- This piece bolts a 19 kg servo motor to its machine and carries the front bearing. Sizes in mm; z runs rearward from the mounting face.
- Machine: flange 176 square; pilot 114.3 +0/−0.025, 3 high; M12 screws on a 200 circle at 45°, holes 13.5.
- Frame: end face at z = 18, bore 162 H6, 5 deep; M8 threads on a 184 circle at 30° and every 90°. No screw may stand above the mounting face.
- Steel bearing liner: 100.14 h6 outside, z = 10.5 to 26.5, to stay tight at 105 °C.
- Seal cover: 107.2 across, lies between z = −3 and 8, centred by a 71.92 spigot. Four M6 on a 90 circle at 45° and two M4 on 88 at 0° and 180° pass through to the rear, into a steel retainer, 102 across, that starts at z = 26.7 and clamps the 40 × 80 × 18 bearing.
- Winding: reaches forward to z = 18.2, between radii of 54.9 and 75.5.
- Loads: 3,880 N radial and 980 N axial at the bearing, 50 N m from the frame.
- IP65; 6,000 a year.

The bearing load and the mounting screws meet in one piece, so it is cast in A356 in a gravity die and heat treated to T6. Every mating face gets 1 mm of stock.

The liner seat is bored to 100 H6 and the liner shrunk in with 0.14. At 105 °C the aluminium gains 100 × (21.5 − 11.5) × 10⁻⁶ × 85 = 0.085 on the steel, so about 0.055 of grip remains. Seat and liner can each take 0.022 of that within their limits, which leaves 0.01 at worst. The shrink dishes the bracket slightly, so pilot, mounting face and spigot are turned afterwards.

The flange is 18 thick. Four notches, 11 deep, sink the M8 heads and washers, which need 10, and leave 7 under them. The notches lean 4° so that the die can part along them.

Inside the spigot the casting is dished to z = 5, which clears the winding and saves weight. Eight ribs, 4.5 wide, tie the bearing boss to the rim and stop at z = 17, clear of the winding. The spigot is 161.98, with an O-ring groove against water.

The model, in CadQuery:

```python
"""Front bracket."""

import math
import cadquery as cq

FLANGE = 176
HALF = FLANGE / 2
FLANGE_T = 18
FLANGE_CLIP = 230
FLANGE_BLEND = 2.5  # round its rear edge, as cast
MOUNT_PCD = 200
MOUNT_HOLE = 13.5
PILOT_D = 114.3
PILOT_H = 3
POUR_STOCK = 1  # left on cast faces that are machined
POUR_R = 1.5
CORE_DRAFT = 2.5
SHUT_DRAFT = 4  # on notches whose sides carry on as shut-offs between the halves of a die or mould
EDGE_BREAK = 0.3  # on cut edges that a hand meets
REGISTER_PLAY = 0.02  # of the spigot in the frame's bore, which centres the bearing
CLEAR = {3: 3.4, 4: 4.5, 6: 6.6, 8: 9}
CORD_DEPTH = 1.2
CORD_WIDTH = 2.1
TIE_PCD = 184  # frame screws, in a pinwheel
TIE_ANGLE = 30
NOTCH_W = 19.6
NOTCH_DEPTH = 11
FRONT_REGISTER = 162  # the frame's bore, which takes the spigot
SPIGOT_L = 5
FRONT_DISH = (155, 5)  # inside the spigot: diameter, floor
FRONT_HUB = (118, 12.5)  # behind the seal cover: diameter, end
FRONT_BOSS_D = 106.5
FRONT_RIBS = (8, 4.5, 17)  # count, width, crest
RECESS_D = 109
RECESS_Z = 8
WEB_BORE = 72
COVER_PCD = 90
FRONT_BEARING_Z = 10.5
FRONT_LINER_D = 100
FRONT_LINER_L = 16
FRONT_BOSS_END = FRONT_BEARING_Z + FRONT_LINER_L
KEEPER_PCD = 88  # two M4 hold and clock the retainer while the seal cover is off


def tan(degrees):
    return math.tan(math.radians(degrees))


def polar(radius, degrees):
    return radius * math.cos(math.radians(degrees)), radius * math.sin(math.radians(degrees))


def draft(height):
    """How far a cored wall leans over that height."""
    return height * tan(CORE_DRAFT)


def turned(*points):
    """A half section (radius, z), revolved about z. A third number rounds that corner; a negative one chamfers it."""
    profile = cq.Workplane("XZ").moveTo(*points[0][:2])
    for k, (a, b, *size) in enumerate(points[1:], 1):
        if not size:
            profile = profile.lineTo(a, b)
            continue
        here = cq.Vector(a, b)
        back, ahead = ((cq.Vector(*points[n % len(points)][:2]) - here).normalized() for n in (k - 1, k + 1))
        half = back.getAngle(ahead) / 2
        reach = size[0] / math.tan(half) if size[0] > 0 else -size[0]
        start, end = here + back * reach, here + ahead * reach
        profile = profile.lineTo(start.x, start.y)
        if size[0] > 0:
            middle = here + (back + ahead).normalized() * (size[0] / math.sin(half) - size[0])
            profile = profile.threePointArc((middle.x, middle.y), (end.x, end.y))
        else:
            profile = profile.lineTo(end.x, end.y)
    return profile.close().revolve(360, (0, 0, 0), (0, 1, 0))


def ribs(count, first, r0, r1, width, z, height):
    """Radial ribs with draft that stand on the plane at z."""
    return (
        cq.Workplane("XY", origin=(0, 0, z))
        .polarArray((r0 + r1) / 2, first, 360, count)
        .rect(r1 - r0, width)
        .extrude(height, taper=CORE_DRAFT)
    )


TIES = [polar(TIE_PCD / 2, TIE_ANGLE + 90 * k) for k in range(4)]
FRONT_SPIGOT = FRONT_REGISTER - REGISTER_PLAY
FRONT_SPIGOT_END = FLANGE_T + SPIGOT_L
FRONT_FACE = [(FLANGE_CLIP / 2 + 1, 0), (PILOT_D / 2, 0), (PILOT_D / 2, -PILOT_H, -0.5)]
FRONT_RECESS = [(RECESS_D / 2 + 0.3, -PILOT_H), (RECESS_D / 2, 0.3 - PILOT_H), (RECESS_D / 2, RECESS_Z),
                (WEB_BORE / 2, RECESS_Z, -0.5), (WEB_BORE / 2, FRONT_BEARING_Z + 1)]
FRONT_BACK = [(FLANGE_CLIP / 2 + 1, FLANGE_T), (FRONT_SPIGOT / 2, FLANGE_T), (FRONT_SPIGOT / 2, FRONT_SPIGOT_END, -0.5), (FRONT_SPIGOT / 2 - 5, FRONT_SPIGOT_END)]
FRONT_SEAT = [(FRONT_LINER_D / 2 + 5, FRONT_BOSS_END), (FRONT_LINER_D / 2, FRONT_BOSS_END, -0.5),
              (FRONT_LINER_D / 2, FRONT_BEARING_Z), (WEB_BORE / 2 - 1, FRONT_BEARING_Z)]
COVER_SCREWS = [polar(COVER_PCD / 2, 45 + 90 * k) for k in range(4)]
KEEPER_SCREWS = [polar(KEEPER_PCD / 2, 180 * k) for k in range(2)]
MOUNTS = [polar(MOUNT_PCD / 2, 45 + 90 * k) for k in range(4)]


def screw_notches():
    """The four notches in the flange's edge that sink the frame screws."""
    width = NOTCH_W + 2 * POUR_STOCK * tan(SHUT_DRAFT)
    notch = (
        cq.Workplane("XY", origin=(0, 0, -POUR_STOCK))
        .center(TIES[0][0] + 10, TIES[0][1])
        .slot2D(20 + width, width)
        .extrude(NOTCH_DEPTH + POUR_STOCK, taper=SHUT_DRAFT)
        .faces(">Z").edges().fillet(1)
    )
    return [notch.rotate((0, 0, 0), (0, 0, 1), 90 * k) for k in range(4)]


def front_casting():
    nose, face = -PILOT_H - POUR_STOCK, -POUR_STOCK
    back, lip, end, shoulder = (z + POUR_STOCK for z in (FLANGE_T, FRONT_SPIGOT_END, FRONT_BOSS_END, FRONT_BEARING_Z))
    pilot, spigot, seat = PILOT_D / 2 + POUR_STOCK, FRONT_SPIGOT / 2 + POUR_STOCK, FRONT_LINER_D / 2 - POUR_STOCK
    dish, floor, hub, shelf, boss = FRONT_DISH[0] / 2, FRONT_DISH[1], FRONT_HUB[0] / 2, FRONT_HUB[1], FRONT_BOSS_D / 2
    count, width, crest = FRONT_RIBS
    outside = [(0, nose), (pilot, nose), (pilot + draft(PILOT_H), face, POUR_R), (HALF - 3, face),
               (HALF - 3, back), (spigot + draft(SPIGOT_L), back, POUR_R), (spigot, lip)]
    inside = [(dish, lip), (dish - draft(lip - floor), floor, 3), (hub, floor, 2.5), (hub - draft(shelf - floor), shelf, 2), (boss + draft(end - shelf), shelf, 2),
              (boss, end), (seat, end), (seat - draft(FRONT_LINER_L), shoulder, POUR_R), (0, shoulder)]

    def at_rib_foot(edge):
        """Whether the edge is where a rib meets the dish, the hub or the boss."""
        centre = edge.Center()
        pitch = 360 / count
        off = math.degrees(math.atan2(centre.y, centre.x)) % pitch - pitch / 2
        on_crest = edge.geomType() == "LINE" and abs(centre.z - crest) < 0.01
        return math.hypot(centre.x, centre.y) > boss - 3 and abs(off) < 3 and not on_crest

    clipped_square = (
        cq.Sketch()
        .rect(FLANGE, FLANGE)
        .circle(FLANGE_CLIP / 2, mode="i")
        .vertices().fillet(3)
    )
    casting = (
        cq.Workplane("XY", origin=(0, 0, face))
        .placeSketch(clipped_square)
        .extrude(back - face, taper=1)
        .faces(">Z").edges().fillet(FLANGE_BLEND)
        .copyWorkplane(cq.Workplane("XY", origin=(0, 0, back)))
        .hole(FRONT_SPIGOT - 3)
        .union(turned(*outside, *inside))
        .union(ribs(count, 180 / count, boss - 1, dish + 1.5, width, floor - 1, crest - floor + 1))
    )
    casting = casting.edges().filter(at_rib_foot).fillet(POUR_R)
    for notch in screw_notches():
        casting = casting.cut(notch)
    return casting


groove = (
    cq.Workplane("XY", origin=(0, 0, FLANGE_T + 1.2))
    .circle(FRONT_REGISTER / 2 + 0.5)
    .circle(FRONT_REGISTER / 2 - CORD_DEPTH)
    .extrude(CORD_WIDTH)
)

bracket = (
    front_casting()
    .cut(turned(*FRONT_FACE, (0, -PILOT_H), (0, -9), (FRONT_FACE[0][0], -9)))
    .cut(turned((0, -PILOT_H), *FRONT_RECESS, (0, FRONT_RECESS[-1][1])))
    .cut(turned(*FRONT_BACK, (FRONT_BACK[-1][0], 30), (FRONT_BACK[0][0], 30)))
    .cut(turned(*FRONT_SEAT, (FRONT_SEAT[-1][0], 30), (FRONT_SEAT[0][0], 30)))
    .cut(groove)
)

mounting_face = bracket.faces("|Z").faces(">Z[1]").val()
bracket = bracket.newObject(mounting_face.outerWire().Edges()).chamfer(EDGE_BREAK)

# The mounting holes are broken at both ends
for plane in (cq.Workplane("YX"), cq.Workplane("XY", origin=(0, 0, FLANGE_T))):
    bracket = (
        bracket.copyWorkplane(plane)
        .pushPoints(MOUNTS)
        .cskHole(MOUNT_HOLE, MOUNT_HOLE + 2 * EDGE_BREAK, 90, depth=FLANGE_T)
    )

bracket = bracket.copyWorkplane(cq.Workplane("XY", origin=(0, 0, FRONT_BOSS_END)))
for places, diameter in ((TIES, CLEAR[8]), (COVER_SCREWS, CLEAR[6]), (KEEPER_SCREWS, CLEAR[4])):
    bracket = bracket.pushPoints(places).hole(diameter)

result = bracket
```
